- Holds the front edge of a vehicle's plastic side panel to a steel door post.
- Datum: the post's front face. The post is 25 mm box tube, and the stay is welded to it.
- A plastic rib is bonded inside the panel. It takes a 4.2 mm tapping screw, driven sideways from the cockpit, 82.5 mm ahead of the datum.
- The rib's flat side lies 10 mm outboard of the post's inner face. Apart from the screw's head, nothing may stand inboard of that inner face, where the footwell begins.
- Load: someone pulls the panel's edge outward with 200 N, in the worst case all at one screw.
- Four a year, two on each side of the vehicle.

The gap between the footwell and the rib is exactly 10 mm, so a 10 mm square bar fills it and gives the rib a flat seat.

At the weld the pull makes 200 N × 82.5 mm = 16.5 N·m. The bar's section modulus is 167 mm³, which gives 99 MPa in mild steel S235. An 8 mm bar would reach 193 MPa and would need a packer as well.

The bar is sawn to 90.5 mm, which leaves 8 mm of bar beyond the screw's centre. One 4.5 mm cross hole clears the tapping screw. It sits where the bending moment is almost nil, so it costs no strength. Both ends are square, and all four pieces are identical, so left and right can't be mixed up.

CAD program (FreeCAD, mm):

```python
"""Lower stay. It lies along y, with the vehicle's front toward -y.
The datum, the post's front face, is at y = -547.5; the bar's middle line is at x = z = 0."""

import FreeCAD as App
import Part
from FreeCAD import Vector

TUBE = 25
DOOR_POST_Y = -535
CLEAR = 4.5
STAY_W, STAY_END = 10, 8  # square bar, and how far it runs past its screw
LOWER_STAYS = ((-630, 325), (-630, 420))


def bores(holes):
    """Drilled holes, each given as mouth, direction, diameter, depth."""
    return [Part.makeCylinder(d / 2, depth, Vector(*at), Vector(*along)) for at, along, d, depth in holes]


HALF = TUBE / 2


def stay_hole(y):
    return (STAY_W / 2, y, 0), (-1, 0, 0), CLEAR, STAY_W + 1


y = LOWER_STAYS[0][0]

stay = Part.makeBox(
    STAY_W,
    DOOR_POST_Y - HALF - y + STAY_END,
    STAY_W,
    Vector(-STAY_W / 2, y - STAY_END, -STAY_W / 2),
)
stay = stay.cut(bores([stay_hole(y)]))

result = stay
Part.show(result)
```
